Two beams carry the bath tray of a bench tissue processor; this is one of them. It spans 830 mm between the inner faces of two aluminium side members, 20 mm high, and its top must be level with theirs. The tray lies on top. Two M5 studs, 30 mm long, point down from it, 175 mm either side of the beam's middle; each has a 6.5 mm weld collar, 0.8 mm high, at its root. A nut pulls each stud down against a loose spacer, 10 mm across and 18 mm long. The front beam also has a cabinet's sheet roof against its underside, on the same studs. Allow 350 N in all on a beam, and alcohol drips. Forty a year.

The side members are aluminium and 20 mm high, so a 20 x 20 x 2 mm tube of 6061, sawn square at both ends, welds straight between them with its top level.

A nut pulled up against a hollow tube would squash it. Each stud therefore gets two holes of different size: 8 mm in the top wall, which clears the stud's weld collar, and 11 mm in the bottom wall, which lets the 10 mm spacer in. The spacer stops against the inside of the top wall. At 18 mm long it ends level with the underside, so only the top wall is clamped and the cabinet's roof still lies flat.

These holes are the weak section. If the whole load hung on the studs, 175 N x 240 mm = 42 N m would give about 115 MPa there, roughly half the alloy's proof stress. In fact the tray also rests along the beam, which lowers it.

CAD program (FreeCAD, mm):

```python
"""Cross rail."""

import FreeCAD as App
import Part
from FreeCAD import Vector

WIDTH = 870
TUBE = 20
TUBE_WALL = 2
TUBE_R = 4
OPENING = WIDTH - 2 * TUBE
STUD_X = 175
SPACER_HOLES = (8, 11)


def rounded_bar(length, size, radius):
    bar = Part.makeBox(length, size, size, Vector(-length / 2, -size / 2, -size / 2))
    long_edges = [e for e in bar.Edges if abs(e.tangentAt(e.FirstParameter).x) > 0.9]
    return bar.makeFillet(radius, long_edges)


def square_tube(length):
    """Lies along x."""
    bore = TUBE - 2 * TUBE_WALL
    outer = rounded_bar(length, TUBE, TUBE_R)
    inner = rounded_bar(length, bore, TUBE_R - TUBE_WALL)
    return outer.cut(inner)


result = square_tube(OPENING)
for side, d in zip((1, -1), SPACER_HOLES):
    for x in (-STUD_X, STUD_X):
        hole = Part.makeCylinder(
            d / 2, 2 * TUBE_WALL, Vector(x, 0, side * TUBE / 2), Vector(0, 0, -side)
        )
        result = result.cut(hole)

Part.show(result)
```
